A satellite's motor driver board needs a housing on the inside of a side panel. Origin: centre of the footprint, on the panel's face; z points away from the panel.

- Panel: four M5 threaded inserts at (±98, ±50).
- Board: 140 × 100 × 1.6 mm, with 3.2 mm holes at (±63, ±43). Solder tails reach 4 mm below it, sockets 22 mm above.
- Lid: flat, 180 × 130 mm, underside at z = 36, with M3 clearance holes at (±84, ±20). The cables plug in through it.
- Launch: 8 g in any direction. Afterwards vacuum.
- The board must come out without taking the housing off the panel.
- One a year.

One housing a year pays for no tooling, so I mill it from a block of 6061-T6, floor, walls and flanges in one piece.

The body is 180 × 130 × 36 mm to suit the lid. The lid's screws sit at x = ±84, so the end walls are 12 mm thick and take M3 threads 9 mm deep. The long walls carry no screws and are 4 mm.

The floor is also 4 mm. It runs out 16 mm past each end as a flange for the M5 screws, whose heads clear the wall by almost 4 mm. Four 7 mm bosses lift the board to z = 10, which leaves 6 mm for the solder tails and 24.4 mm above the board. Their threads stop 2 mm short of the panel's face.

The pocket is 156 × 122 mm, so the board drops in with 8 mm or more all round. Its 6 mm corners would take a 12 mm cutter, but the bosses stand only 11.5 mm from the end walls, so a 10 mm cutter clears the floor round them.

The part in CadQuery (millimetres):

```python
"""Drive case."""

import cadquery as cq

CLEAR = {2.5: 2.9, 3: 3.4, 4: 4.5, 5: 5.5, 6: 6.6, 8: 9, 12: 13.5}  # clearance holes, ISO 273


def both(xs, *ys):
    """Each x to the left and to the right, at each y."""
    return [(side * x, y) for y in ys for x in xs for side in (-1, 1)]


def quad(x, y):
    return both([x], -y, y)


UNIT_FOOT = 4
STEPPER_BOARD_SCREWS = quad(63, 43)
LID_SCREWS = quad(84, 20)

length, width, height = 180, 130, 36
FEET = quad(length / 2 + 8, (width - 30) / 2)

pocket = (
    cq.Workplane("XY", origin=(0, 0, UNIT_FOOT))
    .box(length - 24, width - 8, height, centered=(True, True, False))
    .edges("|Z")
    .fillet(6)
)

case = (
    cq.Workplane("XY")
    .box(length + 32, width, UNIT_FOOT, centered=(True, True, False))
    .union(cq.Workplane("XY").box(length, width, height, centered=(True, True, False)))
    .cut(pocket)
)

# stepper board posts
case = case.union(
    cq.Workplane("XY", origin=(0, 0, UNIT_FOOT))
    .pushPoints(STEPPER_BOARD_SCREWS)
    .circle(7 / 2)
    .extrude(10 - UNIT_FOOT)
)

# screw holes: stepper board, lid and feet
case = (
    case.copyWorkplane(cq.Workplane("XY", origin=(0, 0, 10)))
    .pushPoints(STEPPER_BOARD_SCREWS)
    .hole(3, 8)
    .copyWorkplane(cq.Workplane("XY", origin=(0, 0, height)))
    .pushPoints(LID_SCREWS)
    .hole(3, 9)
    .copyWorkplane(cq.Workplane("XY", origin=(0, 0, UNIT_FOOT)))
    .pushPoints(FEET)
    .hole(CLEAR[5], UNIT_FOOT)
)

result = case
```
